The lower yoke closes the magnetic path under a transformer's three limbs. Take x from its middle, depth from its front face, and heights down from its top face.

The limbs are 86 mm wide and 186 mm deep, at x 0 and ±220. They are layered in 6 mm packets. Sixteen packets, the first and last included, stop at the top face. The fifteen between them run down into the yoke: 86 mm at the outer limbs, 60 mm at the middle one.

M8 studs in 11 mm insulating tubes cross the yoke at x 0 and ±215, 43 mm down. The core's only earth, a strap 20 x 0.46 mm, enters the right end 30 mm deep, centred 43 mm down and 183 mm from the front.

The flux is that of 5.13 V a turn at 50 Hz; stay under 1.7 T. The clamps stand 194 mm apart. Our shears cut core steel square only. Plan on 600 a year.

The yoke carries the same flux as a limb, so it gets the same section, 86 x 186 mm. That holds about 15,400 mm² of iron: 5.13 / (4.44 × 50 × 0.0154) = 1.5 T. Grain-oriented sheet is used with its grain along the yoke, the way the flux runs. Strips are sheared square, punched or notched, and stacked.

To lap with the limbs, 16 long packets of 526 mm alternate with 15 short ones of 354 mm, which fit between the outer limbs' long sheets. At the middle limb the short sheets have a notch 60 mm deep. The 26 mm left below it keeps each sheet in one piece. The notch is 86.8 mm wide, so the 86 mm limb enters freely.

The stud holes are 11.4 mm, a close fit on the tubes. The earth strap lies between two long sheets near the back, in a gap of its own size, 30 mm deep.

The model, in CadQuery:

```python
"""Lower yoke: the upper one, turned over. The origin is at its centre, x to the right, y to the back and z up: the front face is at y -93, the top face at z 43."""

import cadquery as cq

PITCH = 220
LIMB = 86
STACK = 186
CORE_L = 2 * PITCH + LIMB
BOLT_X = 215
BOLTS = (-BOLT_X, 0, BOLT_X)
PACKET = 6
LAPS = range(3 * PACKET // 2 - STACK // 2, STACK // 2, 2 * PACKET)  # where the limbs' long sheets run into the yokes
TONGUE, NOTCH_W = 60, LIMB + 0.8            # the middle limb's long sheets end in notches, past the stud
TUBE_D = 11
YOKE_HOLE = TUBE_D + 0.4                    # the varnish holds the tube in it
STRAP_T = 0.46
STRAP_W = 20
STRAP_Y = 90
STRAP_TUCK = 30


def make_upper_yoke():
    """Full-length sheets alternate with short ones that lie between the outer limbs' long sheets and are notched for the middle limb's."""
    yoke = (
        cq.Workplane("XZ")
        .rect(CORE_L, LIMB)
        .pushPoints([(x, 0) for x in BOLTS])
        .circle(YOKE_HOLE / 2)
        .extrude(STACK / 2, both=True)
    )
    limb_laps = (
        cq.Workplane("XY")
        .pushPoints([(x, y) for x in (-PITCH, PITCH) for y in LAPS])
        .box(LIMB, PACKET, LIMB)
    )
    notches = (
        cq.Workplane("XY", origin=(0, 0, TONGUE - LIMB))
        .pushPoints([(0, y) for y in LAPS])
        .box(NOTCH_W, PACKET, LIMB)
    )
    return yoke.cut(limb_laps).cut(notches)


strap_slot = (
    cq.Workplane("XY")
    .box(STRAP_TUCK, STRAP_T, STRAP_W)
    .translate(((CORE_L - STRAP_TUCK) / 2, STRAP_Y, 0))
)  # the earth strap lies between two sheets

result = make_upper_yoke().rotate((0, 0, 0), (0, 1, 0), 180).cut(strap_slot)
```
